A plate reader's drawer slides 260 mm between hard stops. We need the piece on its carriage that trips a slotted light barrier shortly before each stop, at least 4 mm ahead.

Heights are from the chamber floor. The carriage has a flat upright pad, 12.5 mm wide and 9 to 30 mm high, with M3 threads on its centre line at 14 and 25 mm. Both barriers have a slot 3.2 mm wide that runs along the travel. The slot is open from 3 mm up to the barrier's top at 8.5 mm, and its middle lies 0.5 mm outside the pad's face. At each hard stop the pad's centre line stands exactly at a barrier's light beam. Two M3 screws hold each barrier, in line with its slot and 9 mm to either side of the beam; their heads reach up to 4.4 mm.

There is no load beyond the drawer's own starts and stops. The chamber is dark and at 37 °C. Quantity: 800 a year.

A flat plate does this without a bend, because the slot's middle lies only 0.5 mm off the pad. A 1 mm sheet screwed to the pad then runs exactly in the middle, with 1.1 mm free on each side.

I laser-cut it from stainless 304, which is opaque, stays flat and needs no coating in the warm chamber.

It is 12 mm wide, so its leading edge cuts the beam 6 mm before the stop. It is 24.5 mm tall and hangs from the top of the pad to 5.5 mm above the floor. That puts it 3 mm into the slot and keeps it 2.5 mm off the slot's bottom. It passes 1.1 mm over the heads of the barriers' screws. The whole beam must lie above 5.5 mm for the flag to cut it, so check its height in the barrier's data sheet before the sheet is cut.

Two 3.4 mm holes, 11 mm apart, take the M3 screws. The corners are rounded to 1 mm.

The model, in build123d:

```python
"""Flag. x runs along the travel, y up and z out from the pad's face; y = 0 is 19.5 mm above the chamber floor, midway between the holes."""

from math import radians, tan
from build123d import *

CUT, LOW = Mode.SUBTRACT, (Align.CENTER, Align.CENTER, Align.MIN)
UP = (0, 0, 1)
CLEAR = {3: 3.4, 4: 4.5}


def grid(xs, ys):
    return [(x, y) for x in xs for y in ys]


ROD_Z = 19.5
CARRIAGE_H = 21
CLAMP_W = 12
CLAMP_PITCH = 11
FLAG_T = 1
CLAMP_SCREWS = grid((0,), (-CLAMP_PITCH / 2, CLAMP_PITCH / 2))


def outline(x0, x1, y0, y1, r=0, plane=Plane.XY):
    with BuildSketch(plane) as sketch:
        with Locations(((x0 + x1) / 2, (y0 + y1) / 2)):
            RectangleRounded(x1 - x0, y1 - y0, r) if r else Rectangle(x1 - x0, y1 - y0)
    return sketch.sketch


def block(x0, x1, y0, y1, z0, z1, r=0, taper=0, mode=Mode.ADD):
    face = outline(x0, x1, y0, y1, r, Plane.XY.offset(z0)).face()
    return extrude(face if z1 > z0 else -face, abs(z1 - z0), taper=taper, mode=mode)


def facing(direction, points):
    return [Plane(p, z_dir=direction).location for p in points]


def peg(d, length, points=((0, 0, 0),), along=UP, draft=0, mode=Mode.ADD):
    with Locations(*facing(along, points)):
        if draft:
            Cone(d / 2, d / 2 + length * tan(radians(draft)), length, align=LOW, mode=mode)
        else:
            Cylinder(d / 2, length, align=LOW, mode=mode)


def bore(d, depth, points=((0, 0, 0),), along=UP, draft=0):
    peg(d, depth, points, along, draft, CUT)


low = 5.5
thickness = FLAG_T

with BuildPart() as plate:
    block(-CLAMP_W / 2, CLAMP_W / 2, low - ROD_Z, CARRIAGE_H / 2, 0, thickness, r=1)
    bore(CLEAR[3], thickness, CLAMP_SCREWS)

result = plate.part
```
